In a cycloidal reducer, the needle cages on the cranks must not wander along the shaft. A washer beside each cage stops them.

- Crank journal: 12.012 mm, with a 0.4 mm ground radius at the shoulder
- Clamped between that shoulder and a bearing cone whose face reaches 19.5 mm across; space between them 1.5 mm
- Cage ring: 22 to 24 mm across, running 0.9 mm off the journal's axis; it must be backed all the way round
- Surrounding bore: 27.98 mm, stationary
- The crank turns at about 1,480 rpm against the carrier, and the cage slides on the washer; greased
- Quantity: 6,000 a year

The cage reaches 12 + 0.9 = 12.9 mm from the journal's axis, so a 26 mm outside diameter just backs it everywhere and still leaves 1 mm to the bore around it.

Constant sliding by the cage calls for a hard face. I turn the washer from 100Cr6 bar, through harden it to 60 HRC and grind both faces and the bore. The faces also sit in the crank's preload stack, so the 1.5 mm thickness has to be true and parallel.

The bore is 12.052 mm, a slide fit with 0.04 mm of play, since the cone's clamping holds it. A 0.5 mm chamfer clears the 0.4 mm corner radius; it is on both ends of the bore, so the washer can't go on the wrong way round.

The model, in CadQuery:

```python
"""Thrust washer. Hardened and ground: it guides a needle cage, and a cone clamps it on the crank's shoulder."""

import cadquery as cq

LEAD_IN = 0.5  # chamfer on a seat
TAPER_BORE = 12
WASHER_OD, WASHER_T, WASHER_PLAY = 26, 1.5, 0.04
JOURNAL_D = TAPER_BORE + 0.012  # m5

bore = JOURNAL_D + WASHER_PLAY
washer = (
    cq.Workplane("XY")
    .circle(WASHER_OD / 2)
    .circle(bore / 2)
    .extrude(WASHER_T)
    .edges("%CIRCLE")
    .edges(cq.selectors.RadiusNthSelector(0))
    .chamfer(LEAD_IN)
)

result = washer
```
